This part closes the air end of a ceramic feedthrough, seals the conductor that comes out of it, and takes the supply's connection. There are four in each ion source, 160 a year, all alike.

Datum: the ceramic's end face; distances count outward, into the air.

- Ceramic: alumina tube, 16 mm outside, 8 mm bore, brazed at about 800 °C.
- Conductor: 6.35 mm across, on the axis. In two places it is a copper water tube that runs on, and is brazed in later by torch at 650 °C. In the others it is a steel rod.
- RF connection: a 1 mm copper strap with a 10.2 mm eye, its near face at 3 mm, soldered on. The steel rods' terminals get a soldered wire instead.
- A tube union begins at 25 mm. An earthed can stands 17.8 mm from the axis.

It carries 28 A at 1.8 MHz, or up to 1,200 V DC, and must hold 1e-7 mbar.

Copper suits all three jobs here: it carries the 28 A with little loss, takes braze and solder, and is soft. On cooling from 800 °C it shrinks about 16 × 10e-6 × 780 = 0.12 mm more than the ceramic. The cap therefore goes over the outside, where it presses the ceramic instead of pulling it, and its 1 mm wall yields.

I turn it from oxygen-free bar, since ordinary copper can turn brittle in a hydrogen furnace. The socket is 16.05 mm across and 5 mm deep, and the floor 3 mm thick.

From the floor a shank, 10 mm across, runs out 16 mm. Its shoulder seats the strap's eye, and its end face has room for a soldered wire. With the floor it gives the conductor 19 mm of braze length in a 6.4 mm bore, and the torch can work at the end away from the ceramic.

The shank ends at 19 mm, so 6 mm remains to the union. The 18 mm cap stays 8.8 mm from the can.

The model, in CadQuery:

```python
"""Terminal."""

import cadquery as cq

TUBE_D = 6.35
BRAZE_GAP = 0.05
CERAMIC_D = 16
SOCKET_D, SOCKET_BORE, SOCKET_L, SOCKET_FLOOR = 18, CERAMIC_D + BRAZE_GAP, 5, 3
TERMINAL_D = 10
TERMINAL_L = 16

result = (
    cq.Workplane("XY", origin=(0, 0, -SOCKET_L))
    .circle(SOCKET_D / 2)
    .extrude(SOCKET_L + SOCKET_FLOOR)
    .faces(">Z")
    .workplane()
    .circle(TERMINAL_D / 2)
    .extrude(TERMINAL_L)
    .faces("<Z")
    .workplane()
    .hole(SOCKET_BORE, SOCKET_L)
    .faces(">Z")
    .workplane()
    .hole(TUBE_D + BRAZE_GAP)
)
```
